Inside a piston, a ball nut rests against a front shoulder and must be held there from behind. Datum: the ball nut's rear face.

- The ball nut is 28 mm across, with 0.5 mm chamfers. Its bore opens to 18.1 mm at the rear face.
- Behind the datum, the piston has an M30 x 1 internal thread, 6 mm long, up to its rear end.
- That end strikes a buffer, so nothing may stand out from it.
- A 16 mm screw turns through the middle at up to 3,000 rpm.
- When the cylinder pulls, the ball nut pushes rearward with 1,500 N, and with 4,070 N in a stall.
- Tightening torque 15 N m, from behind.
- 400 a year.

Only 6 mm of depth is free, so the holding part is a flat threaded ring, 5.5 mm long, and it ends 0.5 mm inside the piston. A hexagon would stand out. I turn and thread it from free-cutting steel bar.

The 19 mm bore clears the screw by 1.5 mm all round and still covers the nut's end face out to its chamfer. After the end chamfers about 4 mm of full M30 x 1 thread remains. With half of that length as metal, a stall shears it at 4,070 / (π x 29 x 2) = 22 MPa.

For tightening there are two holes, 2.5 mm wide and 3 mm deep, 24 mm apart, for a pin spanner. At 15 N m each pin pushes with 625 N. The clamp is then about 2.5 kN, above the working pull but below a stall, when the ball nut may shift elastically.

A stall exceeds the clamp by about 1.6 kN, so the clamp alone can't be trusted to keep the ring from turning back. Half a turn back would use up the 0.5 mm to the piston's end; beyond that the ring would meet the buffer, and in the end it would let go of the ball nut. So I degrease both threads and put low-strength threadlocker on the ring's thread, kept off the ball nut and screw, before I tighten it. It cures fully before the cylinder is loaded.

The part in OpenSCAD (millimetres):

```openscad
// Nut ring.

$fn = 96;

EDGE_BREAK = 0.3;
DRILL_POINT = 140;
RELIEF_DEPTH = 0.75;
// M30 x 1, fitted with low-strength threadlocker
RING_M = 30;
RING_L = 5.5;
RING_BORE = 19;
// for a pin spanner
RING_PIN_D = 2.5;
RING_PIN_SPAN = 24;
RING_PIN_DEPTH = 3;

eps = 0.01;

function point_length(d) = d / 2 / tan(DRILL_POINT / 2);

// The solid revolved about z, through (diameter, z) points.
module turned(points) {
    rotate_extrude()
        polygon([for (p = points) [p[0] / 2, p[1]]]);
}

// A drilled hole from z = 0 downward, with a chamfered mouth.
module blind_hole(d, depth) {
    turned([
        [0, eps],
        [d + 2 * EDGE_BREAK, eps],
        [d + 2 * EDGE_BREAK, 0],
        [d, -EDGE_BREAK],
        [d, -depth],
        [0, -depth - point_length(d)]
    ]);
}

difference() {
    turned([
        // outside
        [RING_M - 2 * RELIEF_DEPTH, 0],
        [RING_M, RELIEF_DEPTH],
        [RING_M, RING_L - RELIEF_DEPTH],
        [RING_M - 2 * RELIEF_DEPTH, RING_L],
        // inside
        [RING_BORE + 2 * EDGE_BREAK, RING_L],
        [RING_BORE, RING_L - EDGE_BREAK],
        [RING_BORE, 0]
    ]);

    for (angle = [0, 180])
        rotate([0, 0, angle])
            translate([RING_PIN_SPAN / 2, 0, RING_L])
                blind_hole(RING_PIN_D, RING_PIN_DEPTH);
}
```
